A red flag, 3.4 mm wide, moves behind an opening in a breaker's front when it trips. The user must see it, and nothing may poke in.

- The opening's recess is 6.0 by 4.8 mm and 1.1 mm deep, in a front curved to a radius of 128 mm about a horizontal axis. Its centre is 9 mm below the crest of the curve.
- Inside the recess a smaller hole, 4.4 mm wide and 3.7 mm high at its inner end, runs back to a ledge 6.4 mm behind the outer surface.
- The flag shows more than 10 mm behind the surface.
- The part goes in from the front by hand, without tools, and stays in.
- It must lie flush with the curve.
- Quantity: 100,000 a year.

Clear polycarbonate lets the flag show and bends far enough for a snap fit, so one moulding does both jobs. The skin is 5.8 by 4.6 mm, which leaves 0.1 mm all round, and 1.1 mm thick with the front's own curve, so it lies flush.

Two arms, 3 mm wide and 1.2 mm thick, pass through the hole. Their barbs measure 5.1 mm across against 4.4 mm of hole, so each arm bends about 0.35 mm. Over some 5.5 mm of length the strain is 1.5 × 1.2 × 0.35 / 5.5² = 2 %, which polycarbonate takes once. The barbs sit 0.2 mm past the ledge so that they surely snap out. Slides behind the barbs release them from the mould.

The model, in build123d:

```python
"""Window, drawn in its place in the breaker: x runs across, y up from the crest of the curve, z toward the user.
The crest lies at z = 79.5 and the window's middle at x = -16."""

from build123d import *

SIDE = Plane.ZY
PLAY = 0.2
BOTH = (1, -1)
WIDTH = 81
CROWN = 79.5
CROWN_R = 128
SLOT_FLOOR = 71
SKIN = 1.1  # thickness of the window's skin
BUTTON_X = -16
WINDOW_Y, WINDOW_W, WINDOW_H, WINDOW_CATCH = -9, 5.8, 4.6, 72.8


def span(size, middle=0):
    return middle - size / 2, middle + size / 2


def oblong(a, b, *radius):
    return [(a[0], b[0], *radius), (a[1], b[0], *radius), (a[1], b[1], *radius), (a[0], b[1], *radius)]


def side(x):
    return SIDE.offset(-x)


def outline(plane, points):
    with BuildSketch(plane) as sketch:
        Polygon(*[tuple(p)[:2] for p in points], align=None)
        for a, b, radius in (p for p in points if len(p) == 3):
            fillet(sketch.vertices().sort_by_distance((a, b, 0))[0], radius)
    return sketch.sketch


def prism(points, x, mode=Mode.ADD):
    """A side profile from x[0] to x[1]."""
    extrude(outline(side(min(x)), points), abs(x[1] - x[0]), dir=(1, 0, 0), mode=mode)


def slab(x, y, z, mode=Mode.ADD):
    prism(oblong(z, y), x, mode)


def rod(centre, d, x, mode=Mode.ADD):
    """A round along x."""
    with Locations((sum(x) / 2, Vector(centre).Y, Vector(centre).X)):
        Cylinder(d / 2, abs(x[1] - x[0]), rotation=(0, 90, 0), mode=mode)


def crown(inset, mode=Mode.INTERSECT):
    """Trims to the nose's curved front, or to a surface so far under it."""
    rod((CROWN - CROWN_R, 0), 2 * (CROWN_R - inset), span(2 * WIDTH), mode)


def hook(root, catch, face, out, back=0, thick=1.2, barb=0.35):
    """Outline (along, across) of a snap arm whose barb stands over the face of its opening. With a sloped back it can be prised out."""
    way, skin = 1 if catch > root else -1, face - 0.05 * out
    crest, tip = catch + way * back, catch + way * (back + 1)
    return [(root, skin), (catch, skin), (crest, face + barb * out), (tip, skin - 0.1 * out), (tip, skin - thick * out), (root, skin - thick * out)]


x = span(WINDOW_W, BUTTON_X)
y = span(WINDOW_H, WINDOW_Y)
gap = 4.4
hook_y = WINDOW_Y
catch = WINDOW_CATCH

middle = sum(x) / 2
with BuildPart() as plate:
    slab(x, y, (SLOT_FLOOR, CROWN + 1))
    crown(SKIN, Mode.SUBTRACT)
    for out in BOTH:
        extrude(outline(Plane.ZX.offset(hook_y), hook(CROWN, catch - PLAY, middle + out * gap / 2, out)), 1.5, both=True)
    crown(0)

result = plate.part
```
